Cover the levers and springs on a 10 kV cubicle's front panel, so that nobody is caught when the switch snaps. Coordinates are from the middle of the cubicle's foot; depths are from the panel.

These must work through it:

- switch grip, 20 thick: radius 300 about (-70, 1600), 19° to 143°;
- earthing grip, 22 thick: radius 340 about (180, 1350), from straight down, clockwise to 180°; its lever runs at depth 17.5 to 25.5;
- interlock grip, 22 thick: 15 of travel, centred on (55, 1475), 45° down to the right;
- position pin, 8 thick: radius 90 about (-70, 1600), 291° closed to 231° open;
- voltage indicator, 96 x 48, at (-265, 1340), 144 deep.

Keep the 120 mm square window at (65, 1720) visible. Padlocks must hold the interlock up or the earth on. Springs reach depth 135, and a lever end x = -330. The door below rises to 1266. Panel screws are at x = ±355, heights 1300 and 1880. Make 80 yearly.

This is a shallow box with a slot for each thing that moves, so I fold it from 1.5 mm DC01, laser-cut and powder-coated.

The box is 674 mm wide and 140 mm deep. That leaves 3.5 mm in front of the springs at rest and about 6 mm beside the lever's end. Feet fold outward to the four panel screws. The lower edge is at 1276, 10 mm above the raised door.

The earthing and interlock grips have slots 4 mm wider than themselves, and the switch grip has one of 11 mm. The arcs run 2° past both ends of the stroke. The earthing grip comes from below, so its slot opens through the bottom edge and the bottom fold is split there. That fold also stops 28.5 mm short of the panel, which lets the earthing lever pass behind it.

The position pin has an 11 mm slot, with a cut stroke at the closed end and a round hole at the open end. Ten slots 9 mm wide form a grille over the window. A 10 mm hole beside each of the two locked positions takes a padlock's shackle.

The switch grip's slot is narrow to keep fingers from the springs, which move 3.5 mm or less behind the sheet. At 4 mm wider than the grip it would be 24 mm, and a finger would go in. At 11 mm a 12 mm finger gets only its tip in, and straight behind the slot there is only the spring's hook, 23 mm from the sheet.

For this I ask the designer of the switch grip to mill it to 6 mm thick across the slot, from depth 125 to its tip; along the arc it stays 20 mm. That leaves 2.5 mm on each side, for at dead centre the spring leans the grip about 1.7 mm inward. It also bends the lever's end 2 to 3 mm forward, so the grip's full thickness ends 13.5 mm behind the sheet. The spring's outer end comes forward with it, which leaves only 0.5 to 1.5 mm in front of the spring at dead centre; on the first guard I turn the lever slowly through there, to see that the spring does not rub. The guard does not go on over a grip that is left round.

The model, in CadQuery:

```python
"""Drive guard."""

from math import atan2, cos, radians, sin, tan
import cadquery as cq

CASE_FLANGE = 40
MV_W = 750
ROTOR_X, ROTOR_Z, SHAFT_STEP = -70, 1600, 250
EARTH_SHAFT_X, EARTH_SHAFT_Z = ROTOR_X + SHAFT_STEP, ROTOR_Z - SHAFT_STEP
SHAFTS, SLIDER_AT = [(ROTOR_X, ROTOR_Z), (EARTH_SHAFT_X, EARTH_SHAFT_Z)], (ROTOR_X + SHAFT_STEP / 2, ROTOR_Z - SHAFT_STEP / 2)
PANEL_SCREW_Z = [1300, 1880, 2280]
LEVER_T = 8
LEVER_GAP = 17.5
LEVER_L = 340
NOTCH = 15
HAND_L = 300
EAR_L = 90
LEVER_ANGLES = [19, -90]
LEVER_STROKES = [124, -90]
ROTOR_STROKE = 60
CRANK_ANGLE = LEVER_ANGLES[0] + 180 + (LEVER_STROKES[0] + ROTOR_STROKE) / 2
SWITCH_SLOT = 11  # too narrow for a finger; the switch grip is milled to 6 across it
POINTER_D = 8
SIGHT = 120
SIGHT_AT = (ROTOR_X + 135, ROTOR_Z + 120)
GRIP_D = 22
INDICATOR_AT = (-265, 1340)
INDICATOR_FACE = (96, 48)
DRIVE_W, DRIVE_D, DRIVE_T, DRIVE_Z, OVERSHOOT = 674, 140, 1.5, (1276, 2150), 2  # the guard over the levers and springs
PADLOCK_HOLE, PADLOCK_ANGLE = 10, 184  # a shackle through hole and slot keeps the interlock up, or the earth on
FRONT_CLEAR = 6.6


def grid(us, vs):
    return [(u, v) for u in us for v in vs]


def pair(apart, middle=0):
    return [middle - apart / 2, middle + apart / 2]


def polar(r, angle, about=(0, 0)):
    return about[0] + r * cos(radians(angle)), about[1] + r * sin(radians(angle))


def arc_slot(r, start, sweep, w, about=(0, 0)):
    """Cutter for a slot of width w along an arc, through the depth of the guard."""
    middle, end = start + sweep / 2, start + sweep
    inner, outer = r - w / 2, r + w / 2
    return (
        cq.Workplane("XZ")
        .moveTo(*polar(outer, start, about))
        .threePointArc(polar(outer, middle, about), polar(outer, end, about))
        .threePointArc(polar(w / 2, end + 90, polar(r, end, about)), polar(inner, end, about))
        .threePointArc(polar(inner, middle, about), polar(inner, start, about))
        .threePointArc(polar(w / 2, start - 90, polar(r, start, about)), polar(outer, start, about))
        .close()
        .extrude(DRIVE_D)
    )


def fold(workplane, points, t):
    """Section of a strip of thickness t, bent along the middle line through points with inside radius t."""
    radius = 1.5 * t
    outline = workplane
    # along one side of the strip, and back along the other
    for back_again, side in enumerate((points, points[::-1])):
        p = [cq.Vector(*q) for q in side]
        ways = [(b - a).normalized() for a, b in zip(p, p[1:])]
        lefts = [cq.Vector(-w.y, w.x) for w in ways]
        first, last = p[0] + lefts[0] * (t / 2), p[-1] + lefts[-1] * (t / 2)
        outline = outline.lineTo(first.x, first.y) if back_again else outline.moveTo(first.x, first.y)
        for corner, a, b, m, n in zip(p[1:], ways, ways[1:], lefts, lefts[1:]):
            angle = atan2(a.cross(b).z, a.dot(b))
            back, inward = radius * tan(abs(angle) / 2), radius if angle > 0 else -radius
            centre = corner - a * back + m * inward
            start, crown, end = (centre + v * (t / 2 - inward) for v in (m, (m + n).normalized(), n))
            outline = outline.lineTo(start.x, start.y).threePointArc((crown.x, crown.y), (end.x, end.y))
        outline = outline.lineTo(last.x, last.y)
    return outline.close()


def make_feeder_guard():
    """Covers the levers and springs; the three grips and the pointer stand through it, and the voltage indicator's opening is cut afterwards. y = 0 lies on the cubicle's front.
    A stroke and a ring mark the closed and the open end of the pointer's slot, and the blades are seen through a grille."""
    m, (low, high), way = DRIVE_T / 2, DRIVE_Z, GRIP_D + 4
    side, face, relief = DRIVE_W / 2 - m, m - DRIVE_D, 4 * DRIVE_T
    half, mouth = [(MV_W / 2 - 2, -m), (side, -m), (side, face)], EARTH_SHAFT_X - LEVER_L + 8

    hat = [*half, *((-x, y) for x, y in reversed(half))]
    guard = fold(cq.Workplane("XY", origin=(0, 0, low + relief)), hat, DRIVE_T).extrude(high - low - 2 * relief)

    top = [(-1, high - m), (face, high - m), (face, high - 20)]
    top_w = DRIVE_W - 2 * relief
    guard = guard.union(fold(cq.Workplane("YZ", origin=(-top_w / 2, 0, 0)), top, DRIVE_T).extrude(top_w))

    bottom = [(face, low + 20), (face, low + m), (-LEVER_GAP - LEVER_T - 3, low + m)]
    for start, end in ((relief - DRIVE_W / 2, mouth - way), (mouth + way, DRIVE_W / 2 - relief)):
        guard = guard.union(fold(cq.Workplane("YZ", origin=(start, 0, 0)), bottom, DRIVE_T).extrude(end - start))

    for at, length, w, arm, stroke in zip(SHAFTS, (HAND_L, LEVER_L), (SWITCH_SLOT, way), LEVER_ANGLES, LEVER_STROKES):
        guard = guard.cut(arc_slot(length, min(arm, arm + stroke) - OVERSHOOT, abs(stroke) + 2 * OVERSHOOT, w, at))

    padlocks = [polar(way, 45, polar(NOTCH - 3, -45, SLIDER_AT)), polar(LEVER_L + way, PADLOCK_ANGLE, SHAFTS[1])]
    guard = guard.cut(cq.Workplane("XZ").pushPoints(padlocks).circle(PADLOCK_HOLE / 2).extrude(DRIVE_D))
    guard = guard.cut(cq.Workplane("XZ").pushPoints([SLIDER_AT]).slot2D(NOTCH + way, way, -45).extrude(DRIVE_D))

    guard = guard.cut(arc_slot(EAR_L, CRANK_ANGLE - ROTOR_STROKE - 4 * OVERSHOOT, ROTOR_STROKE + 8 * OVERSHOOT, POINTER_D + 3, SHAFTS[0]))
    stroke_at = polar(EAR_L + 24, CRANK_ANGLE, SHAFTS[0])
    ring_at = polar(EAR_L + 24, CRANK_ANGLE - ROTOR_STROKE, SHAFTS[0])
    guard = guard.cut(cq.Workplane("XZ").pushPoints([stroke_at]).slot2D(16 + 3, 3, 90).extrude(DRIVE_D))
    guard = guard.cut(cq.Workplane("XZ").pushPoints([ring_at]).circle(11 / 2).extrude(DRIVE_D))

    guard = guard.cut(cq.Workplane("XZ").center(*SIGHT_AT).rarray(12, 1, 10, 1).slot2D(SIGHT, 9, 90).extrude(DRIVE_D))

    screws = grid(pair(MV_W - CASE_FLANGE), PANEL_SCREW_Z[:2])
    return guard.cut(cq.Workplane("XZ").pushPoints(screws).circle(FRONT_CLEAR / 2).extrude(DRIVE_D))


indicator = (
    cq.Workplane("XZ")
    .center(*INDICATOR_AT)
    .rect(*(side + 4 for side in INDICATOR_FACE))
    .extrude(DRIVE_D)
    .edges("|Y")
    .fillet(3)
)

result = make_feeder_guard().cut(indicator)
```
